Once a fitter has set the air of a gas burner, vibration and handling must not change it. The air disc runs on a fixed sleeve threaded M42 x 2, and this part holds the disc where it was set.

- It works from behind the disc, against a flat hub 54 mm across.
- With the disc 21 mm open, 8 mm of sleeve is left behind it before the gas cock begins. The part has to fit there and still back off.
- It is tightened to 4 N m with a pin spanner for 3 mm holes, and reached from one side only.
- It sits in fresh air, outside the oven.
- 5,000 a year are needed.

A thin nut jammed against the disc locks it at any point of the thread, with no flat or hole to line up. The space behind the open disc is 8 mm. At 6.5 mm long the nut has just over three pitches of M42 x 2 and leaves 1.5 mm to back off.

It is turned from S355 steel and blackened. The outside is 54 mm, to match the disc's hub, which leaves a ring 6 mm thick round the thread. That is enough depth for spanner holes of 3 mm, 3.5 mm deep, that stop short of the thread. There are four at 90 degrees, so one always faces the fitter. A round nut with holes also needs less room round it than a hexagon for a 42 mm thread. Both outer edges have 0.5 mm chamfers.

The model, in FreeCAD:

```python
"""Locknut."""

import FreeCAD as App
import Part
from FreeCAD import Vector
from math import radians, tan

HOLDER_D = 42
NUT_D, NUT_L = 54, 6.5
SPANNER_HOLE, SPANNER_DEEP, SPANNER_TURNS = 3, 3.5, (0, 90, 180, 270)  # for pin spanners on shutter and locknut


def drilled(d, deep):
    """A blind hole from z = 0 down, with the point of a 140 degree drill."""
    point = d / 2 * tan(radians(20))
    shank = Part.makeCylinder(d / 2, deep, Vector(0, 0, -deep))
    tip = Part.makeCone(0, d / 2, point, Vector(0, 0, -deep - point))
    return shank.fuse(tip).removeSplitter()


def spanner_holes(end):
    """Their mouths, z outward, round a ring that ends at that height."""
    mouth = App.Placement(Vector(NUT_D / 2, 0, end + NUT_L / 2), App.Rotation(Vector(0, 1, 0), 90))
    return [App.Placement(Vector(), App.Rotation(Vector(0, 0, 1), turn)) * mouth for turn in SPANNER_TURNS]


nut = Part.makeCylinder(NUT_D / 2, NUT_L, Vector(0, 0, -NUT_L))
nut = nut.makeChamfer(0.5, [e for e in nut.Edges if isinstance(e.Curve, Part.Circle)])
nut = nut.cut(Part.makeCylinder(HOLDER_D / 2, NUT_L + 2, Vector(0, 0, -NUT_L - 1)))
for place in spanner_holes(-NUT_L):
    nut = nut.cut(drilled(SPANNER_HOLE, SPANNER_DEEP).transformed(place.toMatrix()))

result = nut
Part.show(result)
```
